We need a carrier for a ceramic bender disc, 31.8 × 0.4 mm, that domes when driven and must rest on its rim only. The carrier slides along a fixed boss to set the disc's height, ±0.25 mm. Heights are from the shoulder at the boss's foot.

- Boss: 25.92 mm diameter, 2.6 mm high.
- Wave spring round the boss, 31.6 mm outside, 26.4 mm inside, 1.6 mm high in use, pushing up with 50 N.
- Disc's underside at 3.4 mm; insulated rim 1.5 mm wide.
- A flat spring lies on the carrier's top face at 4.8 mm. Three M2 screws at 18.3 mm radius, at 60°, 180° and 300°, hold both down.
- A live pin, 1.27 mm, passes at 17.5 mm radius, 0°, inside a 2.8 mm sleeve lower down, which ends at 1 mm.
- An M2 × 4 screw for an earth tag, 18.3 mm radius, 95°.

Gas, 500 sccm or more, has to get past the disc. The chamber bore is 43.7 mm. Build rate: 300 a year.

The ledge has to be true to the sliding bore, so both are turned in one chucking, in 304, which also carries the earth return. The three screws set height and tilt.

The ledge starts at 30 mm diameter and supports 0.9 mm of rim, all of it insulated. A 32.2 mm recess centres the disc with 0.2 mm play all round. Inside the ledge the ring is cut 0.8 mm deeper, which leaves the centre free.

A 1 mm web with a 26 mm bore runs on the boss and takes the wave spring. The skirt round it, 32.2 mm inside, leaves that spring 0.3 mm all round; the boss centres it, with 0.24 mm. The skirt stands 0.6 mm off the shoulder, more than the 0.25 mm of adjustment.

Three slots, 5 × 3.4 mm, reach from 14.2 to 19.2 mm radius. Gas goes round the disc's edge through them, and one gives the live pin about 1 mm of clearance. The pin's sleeve reaches 0.4 mm into that slot and has 0.3 mm. Their ends are round for a milling cutter. The 41 mm outside leaves 1.1 mm of metal beyond the 2.2 mm screw holes.

The part in OpenSCAD (millimetres):

```openscad
// Disc support. The ring whose ledge carries the disc's rim; its web lies on the wave spring and slides on the fixed boss
// z = 0 is the skirt's foot, 0.6 mm above the shoulder at the boss's foot

$fn = 192;

EDGE = 0.3;
BOSS_D = 26;
SUPPORT_D = 41;
SUPPORT_H = 4.2;
SKIRT_H = 1;
WEB_H = 1;
LEDGE_D = 30;
LEDGE_H = 2.8;
RECESS_D = 32.2;
SLOT_W = 3.4;
SLOT_L = 5;
SCREW_R = 18.3;
SCREW_START = 60;
M2 = 2;
M2_CLEAR = 2.2;
JACK_R = 17.5;
TAG_ANGLE = 95;
eps = 0.01;

module ring() {
    rotate_extrude()
        polygon([
            [BOSS_D / 2, SKIRT_H],
            [RECESS_D / 2, SKIRT_H],
            [RECESS_D / 2, 0],
            [SUPPORT_D / 2 - EDGE, 0],
            [SUPPORT_D / 2, EDGE],
            [SUPPORT_D / 2, SUPPORT_H - EDGE],
            [SUPPORT_D / 2 - EDGE, SUPPORT_H],
            [RECESS_D / 2, SUPPORT_H],
            [RECESS_D / 2, LEDGE_H],
            [LEDGE_D / 2, LEDGE_H],
            [LEDGE_D / 2, SKIRT_H + WEB_H],
            [BOSS_D / 2, SKIRT_H + WEB_H]
        ]);
}

// A slot along x whose outer end is round about JACK_R
module slot() {
    hull()
        for (x = [JACK_R - (SLOT_L - SLOT_W), JACK_R])
            translate([x, 0])
                circle(d = SLOT_W);
}

difference() {
    ring();
    translate([0, 0, -eps])
        linear_extrude(SUPPORT_H + 2 * eps) {
            // ways round the disc for the gas and the live pin
            for (i = [0:2])
                rotate(i * 120)
                    slot();
            for (i = [0:2])
                rotate(SCREW_START + i * 120)
                    translate([SCREW_R, 0])
                        circle(d = M2_CLEAR);
            rotate(TAG_ANGLE)
                translate([SCREW_R, 0])
                    circle(d = M2);
        }
}
```
